- Covers a satellite receiver on a drone's mast. Its antenna looks straight up through this cover, so nothing here may block radio.
- Positions are from the centre of the joint with the lower shell, up positive.
- The lower shell is 56 mm across, and its locating lip, 26.1 mm in radius, stands 1 mm above the joint.
- The circuit board's top face is at -1 mm. Three 2.2 mm tapping screws come up through it on a 19.5 mm radius at 0, 120 and 240 degrees, and reach 4.4 mm past it. They must clamp the board.
- At 180 degrees a rubber cable neck, 6.8 mm across, crosses the joint and has to be gripped.
- A plug lies on the board and stands 4.7 mm high at its latch.
- Sun, dust, dry air.
- 1,000 a year.

Radio and sun together point to an unfilled, weatherproof plastic, so I mould the cover in ASA with a 1.5 mm wall.

It is a low dome, 7.5 mm high, with an elliptical shoulder. The crown, 26 mm across, is sunk by 0.3 mm, and the inside steps down with it so that the wall over the antenna stays even. Between board and crown 6.7 mm is free, enough for the plug.

Three posts reach 1 mm below the joint and press on the board's top face, so the screws clamp board and shells at once. Each post is 4.5 mm across at its tip and has a 1.7 mm pilot, 5.5 mm deep, for 4.4 mm of screw. About 2 mm of plastic remains above the pilot, so no hole opens to the weather.

Half of a 6.4 mm notch grips the cable's neck. Everything draws along one axis, so the tool parts at the rim and needs no slides.

The part in CadQuery (millimetres):

```python
"""Puck top."""

import math
import cadquery as cq

TAPPING_PILOT = 1.7
PILOT_DEPTH = 5.5
PUCK_D, PUCK_HALF, PUCK_FLAT_D, PUCK_WALL, CROWN_DEPTH = 56, 7.5, 26, 1.5, 0.3
GPS_T = 1
GPS_Z = -2
PUCK_SCREW_R = 19.5
BOOT_NOTCH = 6.4


def polar(radius, angle):
    return radius * math.cos(math.radians(angle)), radius * math.sin(math.radians(angle))


PUCK_SCREWS = [polar(PUCK_SCREW_R, 120 * k) for k in range(3)]


def puck_half(inset=0):
    """Half a lens: a flat crown and an elliptical shoulder, above z = 0."""
    flat, high = PUCK_FLAT_D / 2, PUCK_HALF - inset
    return (
        cq.Workplane("XZ")
        .lineTo(PUCK_D / 2 - inset, 0)
        .ellipseArc(PUCK_D / 2 - flat - inset, high, 0, 90)
        .lineTo(0, high)
        .close()
        .revolve(360, (0, 0, 0), (0, 1, 0))
    )


def crown(z):
    return cq.Solid.makeCone(PUCK_FLAT_D / 2, PUCK_FLAT_D / 2 + 1, 1, pnt=cq.Vector(0, 0, z))


def boot_notch():
    return (
        cq.Workplane("YZ", origin=(-PUCK_D / 2, 0, 0))
        .circle(BOOT_NOTCH / 2)
        .extrude(4.5, both=True)
    )


screws = cq.Workplane("XY", origin=(0, 0, GPS_Z + GPS_T)).pushPoints(PUCK_SCREWS)
bosses = screws.eachpoint(lambda loc: cq.Solid.makeCone(2.25, 2.4, 6.9).moved(loc), True)
pilots = screws.circle(TAPPING_PILOT / 2).extrude(PILOT_DEPTH)

shell = (
    puck_half()
    .cut(puck_half(PUCK_WALL))
    .union(cq.Workplane(obj=crown(PUCK_HALF - CROWN_DEPTH - PUCK_WALL)))  # the wall stays even under the sunk crown
    .union(bosses)
    .cut(pilots)
    .cut(cq.Workplane(obj=crown(PUCK_HALF - CROWN_DEPTH)))
    .cut(boot_notch())
)

result = shell
```
